Job: take the drive from a tiny motor's pinion and pass it, slower, to the next wheel of a servo. Heights are from the lower thrust face, in mm.

- Runs free on a fixed, hardened 1.0 pin, at up to 4,000 rpm, greased.
- Motor pinion: brass, 9 teeth, module 0.2, 20°, addendum 1.4 modules, teeth 0.37 thick at the pitch circle, axis 5.7 away, z −0.05 to 1.55.
- Next wheel: acetal, 32 teeth, module 0.3, 25°, addendum 0.65 modules, teeth 0.317 thick at the pitch circle, axis 6.0 away on the opposite side, z 0.95 to 1.75.
- Backlash 0.04 in each mesh.
- Another gear turns on the same pin, underside at z 2.05. Only a small face near the pin may touch it; 0.05 play at each end.
- Room: radius 5.15 about the pin, save that the next wheel's shaft has a 1.8 shoulder up to z 0.9.
- Stall torque 7.6 mN m.
- 500,000 a year.

The centre distances settle the teeth: 2 × 5.7 / 0.2 − 9 = 48 for the wheel and 2 × 6.0 / 0.3 − 32 = 8 for the pinion. Both are moulded as one piece, so no joint has to carry the torque.

PA6 differs from both the brass and the acetal it meets, which limits wear. At stall the pinion teeth carry 7.6 / 1.2 = 6.3 N.

- The wheel is 0.6 thick and ends 0.3 below the next wheel. Its tip radius of 4.92 clears the room by 0.23 and the shoulder on the next wheel's shaft by 6.0 − 0.9 − 4.92 = 0.18.
- The eight pinion teeth are long, with an addendum of 1.3 modules, and thick at the pitch circle, since so small a pinion has the weaker teeth.
- The bore is 1.04, for 0.04 play on the pin.
- A 1.8 hub stands 0.1 above the pinion teeth and alone meets the gear above.
- Four gates lie in dimples, placed so that the weld lines run through pinion teeth and not between them.

The part in CadQuery (millimetres):

```python
"""First gear. z = 0 is its underside, which runs 0.05 above the lower thrust face."""

import math
import cadquery as cq

LEAD_IN = 0.3
STAGES = [(0.2, 9, 48, 0.6), (0.3, 8, 32, 0.8), (0.3, 9, 31, 1.6), (0.4, 8, 22, 3.5)]
TOOTH_FORMS = [(20, 1.4, 0.6, 1.85), (25, 1.3, 0.65, 1.95), (25, 1.32, 0.65, 1.95), (25, 1, 0.8, 1.55)]
TIP_CLEARANCE, TOOTH_CHAMFER = 0.25, 0.75  # modules
BACKLASH = (0.04, 0.04, 0.03, 0.03)  # at the pitch circle, for each of the servo's four meshes
Z_WHEELS = [14.9, 15.8, 16.9, 18.7]  # underside of each stage's wheel, from the bottom of the servo
PLAY = 0.04
END_PLAY = 0.05
HUB_D, HUB_H, BORE_LEAD_ANGLE = 1.8, 0.1, 25  # small thrust hubs keep the teeth off the next gear
GATES, GATE_R, DIMPLE_D, DIMPLE_DEPTH = (4, 3, 4, 3), 1.7, 1.1, 0.15
PIN_D = 1


def polar(radius, angle):
    return radius * math.cos(math.radians(angle)), radius * math.sin(math.radians(angle))


def involute_teeth(module, teeth, pressure_angle, addendum, dedendum, thickness, phase=0):
    """Spur gear outline as a round-nosed rack generates it; the tooth's sizes are in modules, and a tooth points along phase."""
    alpha, pitch_r, half_gap = math.radians(pressure_angle), teeth / 2, (math.pi - thickness) / 2
    sin, cos, flank_normal = math.sin(alpha), math.cos(alpha), math.pi / 2 - alpha
    nose_r = (half_gap * cos - dedendum * sin) / (1 - sin)

    def generated(across, depth, normal):
        """Radius, and angle from the tooth's middle, at which this point of the rack cuts."""
        along = depth * math.tan(normal)
        angle = math.pi / teeth - math.atan2(along, pitch_r - depth) + (along - across) / pitch_r
        return module * math.hypot(along, pitch_r - depth), math.degrees(angle)

    foot = dedendum - nose_r * (1 - sin)
    tip = (pitch_r * sin - math.sqrt((pitch_r + addendum) ** 2 - (pitch_r * cos) ** 2)) * sin
    depths = [foot + (tip - foot) * (k / 5) ** 0.7 for k in range(6)]
    flank = [generated(half_gap - depth * sin / cos, depth, flank_normal) for depth in depths]
    normals = [flank_normal * (k / 4) ** 0.7 for k in range(4)]
    root = [generated(nose_r * math.sin(n), dedendum - nose_r * (1 - math.cos(n)), n) for n in normals] + flank[:1]
    step = 360 / teeth
    outline = cq.Workplane("XY").moveTo(*polar(flank[0][0], phase - flank[0][1]))
    for k in range(teeth):
        a = phase + k * step
        rising = [polar(r, a - half) for r, half in flank]
        falling = [polar(r, a + half) for r, half in reversed(flank)]
        gap = [polar(r, a + half) for r, half in reversed(root)] + [polar(r, a + step - half) for r, half in root[1:]]
        outline = (
            outline.spline(rising[1:], includeCurrent=True)
            .threePointArc(polar(flank[-1][0], a), falling[0])
            .spline(falling[1:], includeCurrent=True)
            .spline(gap[1:], includeCurrent=True)
        )
    return outline.close()


def pinion_tip_r(stage):
    module, teeth, _, _ = STAGES[stage]
    return module * (teeth / 2 + TOOTH_FORMS[stage][1])


def pinion_outline(stage):
    module, teeth, _, _ = STAGES[stage]
    pressure_angle, addendum, wheel_addendum, thickness = TOOTH_FORMS[stage]
    return involute_teeth(module, teeth, pressure_angle, addendum, wheel_addendum + TIP_CLEARANCE, thickness)


def wheel_outline(stage):
    """Turned so that a gap faces the pinion's tooth."""
    module, _, teeth, _ = STAGES[stage]
    pressure_angle, pinion_addendum, addendum, pinion_thickness = TOOTH_FORMS[stage]
    thickness = math.pi - pinion_thickness - BACKLASH[stage] / module
    return involute_teeth(module, teeth, pressure_angle, addendum, pinion_addendum + TIP_CLEARANCE, thickness, 0 if teeth % 2 else 180 / teeth)


def lead_in(diameter, size=LEAD_IN, angle=45):
    """Cutter that chamfers the mouth of a bore running up from z = 0."""
    flare = size * math.tan(math.radians(angle))
    return cq.Workplane(obj=cq.Solid.makeCone(diameter / 2 + flare, diameter / 2 - flare / 2, 1.5 * size))


def chamfered_blank(radius, height, size):
    """A round envelope on z = 0 whose upper edge takes size off teeth of that radius."""
    return cq.Workplane(obj=cq.Solid.makeCone(radius - size + height, radius - size, height))


def gate_dimples(stage):
    dimple = cq.Solid.makeCone(DIMPLE_D / 2, DIMPLE_D / 2 - DIMPLE_DEPTH, DIMPLE_DEPTH)
    return cq.Workplane("XY").polarArray(GATE_R, 180 / GATES[stage], 360, GATES[stage]).eachpoint(dimple)


stage = 0
bore = PIN_D + PLAY
top = Z_WHEELS[2] - END_PLAY

width = STAGES[stage][3]
next_module = STAGES[stage + 1][0]
height = top - Z_WHEELS[stage]
pinion = (
    pinion_outline(stage + 1)
    .extrude(height - HUB_H)
    .intersect(chamfered_blank(pinion_tip_r(stage + 1), height - HUB_H, next_module * TOOTH_CHAMFER))
)
hub = cq.Workplane("XY").circle(HUB_D / 2).extrude(height)

result = (
    wheel_outline(stage)
    .extrude(width)
    .union(pinion)
    .union(hub)
    .cut(cq.Workplane("XY").circle(bore / 2).extrude(height))
    .cut(lead_in(bore, angle=BORE_LEAD_ANGLE))
    .cut(gate_dimples(stage))
)
```
